- The shoe of an exoskeleton's right leg stands on this plate, and four load cells beneath it are its only support.
- Datum: middle of the underside; x to the rear, y to the outer side, z up.
- Cells: 34 × 34 × 4 mm at (±88, ±36), upper faces at z = 11. Each takes two M4 screws from above, 12 mm off centre in x and y. A cell's middle moves 0.2 mm at full load and must be caught soon after.
- Ankle upright: a 15 mm high groove grips the outer edge at y = 62, from x = 0 to 88; M6 screws at x = 7, 25, 43, 61, z = 7.5.
- Inner post: M6 at x = 25 and 61 on the edge y = −62.
- Circuit board: 56 × 52 mm below, upper face at z = 7.5, centred on x = −14; M3 screws at ±24, ±22 from there.
- A 6 mm lead leaves on the outer side; its plug must pass.
- Loads: 1,300 N from the shoe; 150 N m from the upright about y.
- 2 a year.

The upright loads one edge only, so the metal belongs there. I mill the plate from 7075, 290 × 124 × 15 mm with round ends, and pocket it from below.

A solid rail 16 mm wide runs along the outer edge between the cells; beside them their seats leave 8 mm, where the ankle's moment is down to 15 N m. The cells resist the ankle's moment with 150 / 0.176 = 852 N front and rear. The lead's slot, 16 × 8 mm, lies on the rail's neutral line. At the first upright screw, 95 mm from the front cells, the rail has 81 N m on 566 mm³, or about 143 MPa from the ankle alone. The slot is worse off: at x = −10 the rail has 66.5 N m on 509 mm³, or 131 MPa, and half of the 852 N, on a lever of 4 mm, bends each 3.5 mm strip above and below the slot by another 52 MPa. Together that is about 183 MPa from the ankle. The shoe's 1,300 N, if all of it stood on this rail at x = −10, would add 56.5 N m and 724 N of shear, or 111 + 44 = 155 MPa. That makes about 338 MPa, against a yield of about 500 MPa for 7075-T6.

Elsewhere a 1.5 mm deck rests on 3 mm ribs; the walls between the cell seats and the middle pockets, and the rim round the ends, are 1.6 mm. The inner edge is a 3 mm rail with two bosses for the post's screws. Cell seats are 36 mm square and 11 mm deep. A 22 mm relief, 0.25 mm deeper, catches each cell's middle. Half-round notches in the ribs pass the cells' leads, and four bosses carry the board.

The part in FreeCAD (millimetres):

```python
"""Right upper foot plate."""

import FreeCAD as App
import Part
from FreeCAD import Vector

CLEAR = {3: 3.4, 4: 4.5, 5: 5.5, 6: 6.6, 8: 8.4}


def corners(x, y):
    return [(i * x, j * y) for i in (-1, 1) for j in (-1, 1)]


SOLE_T = 25
LOWER_T = 3
PLATE_L, PLATE_W, PLATE_Z, PLATE_T, DECK_T = 290, 124, 30, 15, 1.5
DECK_Z = PLATE_Z + PLATE_T
UPRIGHT_SCREWS = 7, 25, 43, 61
POST_SCREWS = UPRIGHT_SCREWS[1::2]
CELL_X, CELL_Y = 88, 36  # 1300 N on a corner of the sole gives one cell 1600 N at most, of its 1960
CELLS = corners(CELL_X, CELL_Y)
CELL_T = 4
CELL_BOSS_L = 9
CELL_POCKET = 36
CELL_RELIEF = 22
CELL_STOP = 0.25  # a cell's tongue moves 0.2 at its rating, and lands on the plate after this much
CELL_SCREWS = [(-12, -12), (12, 12)]
CELL_Z = SOLE_T + LOWER_T + CELL_BOSS_L
OUTER_RAIL, INNER_RAIL, RAIL_TAP, RAIL_BOSS, RIM, PLATE_RIB, BAY_R = 16, 3, 12, 14, 1.6, 3, 3.5  # the outer rail takes the ankle's 150 N m
CROSS_RIBS, WIRE_WAY, WIRE_WAY_Y = (-56, 34), 6, 29  # x of the ribs between the rails; the round notches for the cells' leads
CABLE_X, CABLE_WAY_L, CABLE_WAY = -14, 16, 8  # a slot on the rail's neutral line, which the lead's plug passes
FOOT_BOARD_Z = 37.5
FOOT_BOSS = 7
FOOT_BOARD_SCREWS = corners(24, 22)
SUNK_D = 9


def discs(diameter, places, height, z=0):
    return [Part.makeCylinder(diameter / 2, height, Vector(x, y, z)) for x, y in places]


def block(x, y, length, width, height):
    """A box centred on x, y that stands on z = 0."""
    return Part.makeBox(length, width, height, Vector(x - length / 2, y - width / 2, 0))


def slot(length, width, height):
    """A round-ended bar along x that stands on z = 0."""
    r = width / 2
    x = length / 2 - r
    outline = Part.Wire([
        Part.LineSegment(Vector(-x, -r, 0), Vector(x, -r, 0)).toShape(),
        Part.Arc(Vector(x, -r, 0), Vector(x + r, 0, 0), Vector(x, r, 0)).toShape(),
        Part.LineSegment(Vector(x, r, 0), Vector(-x, r, 0)).toShape(),
        Part.Arc(Vector(-x, r, 0), Vector(-x - r, 0, 0), Vector(-x, -r, 0)).toShape(),
    ])
    return Part.Face(outline).extrude(Vector(0, 0, height))


def round_corners(solid, radius):
    """Fillet the upright edges of a prism."""
    return solid.makeFillet(radius, [e for e in solid.Edges if e.BoundBox.ZLength > 1])


def foot_pockets():
    """The left upper plate's pockets, up from its underside."""
    edge, near, far, middle = PLATE_W / 2, CELL_X - CELL_POCKET / 2 - PLATE_RIB, CELL_X + CELL_POCKET / 2 + PLATE_RIB, CELL_Y - CELL_POCKET / 2 - RIM
    seat = CELL_Z + CELL_T - PLATE_Z
    seats = [round_corners(block(x, y, CELL_POCKET, CELL_POCKET, seat), BAY_R) for x, y in CELLS]

    depth = PLATE_T - DECK_T
    bays = slot(PLATE_L - 2 * RIM, PLATE_W - 2 * RIM, depth)
    bays = bays.cut(block(0, 0, 2 * far, PLATE_W, depth))
    bays = bays.fuse([
        block(0, (OUTER_RAIL - INNER_RAIL) / 2, 2 * near, PLATE_W - OUTER_RAIL - INNER_RAIL, depth),
        block(-CELL_X, 0, CELL_POCKET, 2 * middle, depth),
        block(CELL_X, 0, CELL_POCKET, 2 * middle, depth),
    ])
    for x in CROSS_RIBS:
        bays = bays.cut(block(x, 0, PLATE_RIB, PLATE_W, depth))
    for x in POST_SCREWS:
        bays = bays.cut(block(x + 2, edge, RAIL_BOSS, 2 * RAIL_TAP, depth))
    bays = [round_corners(bay, BAY_R) for bay in bays.removeSplitter().Solids]

    return bays + seats + discs(CELL_RELIEF, CELLS, seat + CELL_STOP)


FOOT_BOSSES = [(CABLE_X + x, y) for x, y in FOOT_BOARD_SCREWS]
DECK_SCREWS = [(x + dx, y + (dy if y > 0 else -dy)) for x, y in CELLS for dx, dy in CELL_SCREWS]


def make_upper_foot_plate():
    """The left one: a strong rail beside the upright, and ribs round the cells, under a thin deck."""
    plate = slot(PLATE_L, PLATE_W, PLATE_T)
    for pocket in foot_pockets():
        plate = plate.cut(pocket)
    for y in (-WIRE_WAY_Y, WIRE_WAY_Y):
        plate = plate.cut(Part.makeCylinder(WIRE_WAY / 2, 2 * CELL_X, Vector(-CELL_X, y, 0), Vector(1, 0, 0)))

    boss_l = DECK_Z - FOOT_BOARD_Z
    plate = plate.fuse(discs(FOOT_BOSS, FOOT_BOSSES, boss_l, PLATE_T - boss_l)).removeSplitter()
    for hole in discs(3, FOOT_BOSSES, PLATE_T):
        plate = plate.cut(hole)

    for x in UPRIGHT_SCREWS:
        start = Vector(x, -PLATE_W / 2, PLATE_T / 2)
        plate = plate.cut(Part.makeCylinder(6 / 2, RAIL_TAP, start, Vector(0, 1, 0)))
        plate = plate.cut(Part.makeCylinder(5 / 2, OUTER_RAIL, start, Vector(0, 1, 0)))
    for x in POST_SCREWS:
        plate = plate.cut(Part.makeCylinder(6 / 2, OUTER_RAIL, Vector(x, PLATE_W / 2, PLATE_T / 2), Vector(0, -1, 0)))

    cable_way = slot(CABLE_WAY_L, CABLE_WAY, PLATE_W / 2)
    cable_way.Placement = App.Placement(Vector(CABLE_X, 0, PLATE_T / 2), App.Rotation(Vector(1, 0, 0), 90))
    plate = plate.cut(cable_way)

    r, sunk_r = CLEAR[4] / 2, SUNK_D / 2
    sink = sunk_r - r
    for x, y in DECK_SCREWS:
        plate = plate.cut(Part.makeCylinder(r, PLATE_T, Vector(x, y, 0)))
        plate = plate.cut(Part.makeCone(r, sunk_r, sink, Vector(x, y, PLATE_T - sink)))
    return plate.removeSplitter()


result = make_upper_foot_plate().mirror(Vector(0, 0, 0), Vector(0, 1, 0))
Part.show(result)
```
